On an animatronic neck, this plate turns with the head and carries both the head and the servo that drives it. Datum: the turning axis, in the plate's top face; x sideways, y to the rear.

- Turntable below: 72 mm square, its corners on the x and y axes, with M3 × 6 screws from below at 46.7 mm from the axis, reaching 5.1 mm into the plate.
- Servo above: M4 screws at (±8.5, 19.5) and (±8.5, −48.5), reaching 5 mm down, each through a spacer 6.35 mm in diameter.
- The servo's gear housing, 23 mm wide from y = −27 to 12, dips 2.15 mm below the top face; its output passes down on the axis.
- Head: four M4 screws at (±24, ±16); 1 kg.
- Torque: 1.4 N·m.
- Indoor use; 100 a year.

All twelve screws end in this plate, so its thickness follows from them. At 6.35 mm it holds the turntable's screws, which reach 5.1 mm, without letting them touch the servo above. Every hole is tapped straight through, so no loose nuts are needed.

The outline is a 75 mm square lying over the turntable, with corners on the axes. The servo lies along the diagonal, the longest line available, yet its front screws still miss: at y = −48.5 the corner is only 4.5 mm wide to each side and the holes stand at 8.5 mm. A nose 32 mm wide, reaching to y = −53, carries them, and 12 mm radii blend it into the square.

A window 25 × 41 mm clears the gear housing by 1 mm all round. The plate is milled from 6061-T6 flat bar, head face first, which needs no tooling at this volume.

CAD program (CadQuery, mm):

```python
"""Top plate. z = 0 is its underside, so the datum in its top face lies at z = 6.35."""

from math import cos, radians, sin, sqrt
import cadquery as cq

EDGE = 0.3  # broken edges of the outline
RACE_HOLES = 66
RACE_M = 3
TOP_W = 75
TOP_T = 6.35
TOP_R = 4.5
NOSE_W, NOSE_Y, NOSE_R, NOSE_BLEND = 32, -53, 2.5, 12
WINDOW_W, WINDOW_FRONT, WINDOW_REAR, WINDOW_R = 25, -28, 13, 6  # clears the servo's gear housing
HEAD_M, HEAD_HOLES = 4, (48, 32)  # tapped holes for the head
TOP_SCREWS = [(RACE_HOLES / sqrt(2) * cos(radians(a)), RACE_HOLES / sqrt(2) * sin(radians(a))) for a in range(0, 360, 90)]
HEAD_SCREWS = [(i * HEAD_HOLES[0] / 2, j * HEAD_HOLES[1] / 2) for j in (-1, 1) for i in (-1, 1)]
SERVO_L = 59
SERVO_REAR = 15
SERVO_MID = SERVO_REAR - SERVO_L / 2
SERVO_HOLES = (17, 68)
SERVO_M = 4
SERVO_SCREWS = [(i * SERVO_HOLES[0] / 2, SERVO_MID + j * SERVO_HOLES[1] / 2) for j in (-1, 1) for i in (-1, 1)]


def top_blank():
    tip = TOP_W / sqrt(2)
    outline = [
        (tip, 0),
        (0, tip),
        (-tip, 0),
        (-NOSE_W / 2, NOSE_W / 2 - tip),
        (-NOSE_W / 2, NOSE_Y),
        (NOSE_W / 2, NOSE_Y),
        (NOSE_W / 2, NOSE_W / 2 - tip),
    ]
    blank = cq.Workplane("XY").polyline(outline).close().extrude(TOP_T)
    blank = blank.edges("|Z").edges(">>Y[1]").fillet(NOSE_BLEND)
    blank = blank.edges("|Z").edges(">X or <X or >Y").fillet(TOP_R)
    return blank.edges("|Z").edges("<Y").fillet(NOSE_R)


def top_window():
    return (
        cq.Workplane("XY", origin=(0, (WINDOW_FRONT + WINDOW_REAR) / 2, 0))
        .rect(WINDOW_W, WINDOW_REAR - WINDOW_FRONT)
        .extrude(TOP_T)
        .edges("|Z")
        .fillet(WINDOW_R)
    )


plate = top_blank().faces("<Z or >Z").edges().chamfer(EDGE).cut(top_window())

result = (
    plate.faces(">Z")
    .workplane(origin=(0, 0, TOP_T))
    .pushPoints(TOP_SCREWS)
    .hole(RACE_M)
    .pushPoints(SERVO_SCREWS)
    .hole(SERVO_M)
    .pushPoints(HEAD_SCREWS)
    .hole(HEAD_M)
)
```
